- Sits on a lifting screw's bearing housing, keeps the bearings in, and carries a holding brake.
- Datum: screw axis, housing's top face.
- Below: housing 62 mm across with through holes for four M6 on a 49 mm circle, at 45 degrees. Bearing outer rings, 35 mm outside, lie flush with its top.
- Above: a flat brake, 72 across and 20 high, 3.2 N·m, fixed by four M4 × 25 on a 63 mm circle, at 0 degrees. It needs a flat seat.
- In the middle a 21 mm hub turns with the screw.
- The screw can pull up with 2.25 kN.
- 0 to 45 °C, dry; 800 a year.

Two sets of screws cross in one plate, and the brake needs a flat seat above the lower set. So the four M6 holes are countersunk and their heads end flush. The countersinks reach 31.2 mm from the axis, more than the housing's 31 mm radius. The plate is therefore 72 mm across, the size of the brake.

It is a laser-cut ring of 8 mm S235, countersunk and tapped in a jig. A countersink takes 3.4 mm and leaves 4.6 mm under the head. The brake's M4 screws reach 5 mm into the plate. At 3.2 N·m they share only about 100 N, so that is plenty.

The 29 mm bore laps the bearings' outer ring by 3 mm, to hold it against the upward pull, and leaves 4 mm round the turning hub.

The model, in CadQuery:

```python
"""Brake plate. It keeps the bearings in their housing and carries the brake."""

import cadquery as cq

THRUST_BEARING = (15, 35, 11)
HOUSING_CIRCLE = 49
BRAKE_D = 72
BRAKE_CIRCLE = 63
BRAKE_PLATE_T = 8
CLEAR = {3: 3.4, 4: 4.5, 5: 5.5, 6: 6.6, 8: 9, 10: 11}  # clearance holes

result = (
    cq.Workplane("XY")
    .circle(BRAKE_D / 2)
    .circle(THRUST_BEARING[1] / 2 - 3)
    .extrude(BRAKE_PLATE_T)
    # Countersunk holes for ISO 10642 heads.
    .faces(">Z")
    .workplane(origin=(0, 0, BRAKE_PLATE_T))
    .polarArray(HOUSING_CIRCLE / 2, 45, 360, 4)
    .cskHole(CLEAR[6], 2 * 1.12 * 6, 90)
    .faces(">Z")
    .workplane(origin=(0, 0, BRAKE_PLATE_T))
    .polarArray(BRAKE_CIRCLE / 2, 0, 360, 4)
    .hole(4)
)
```
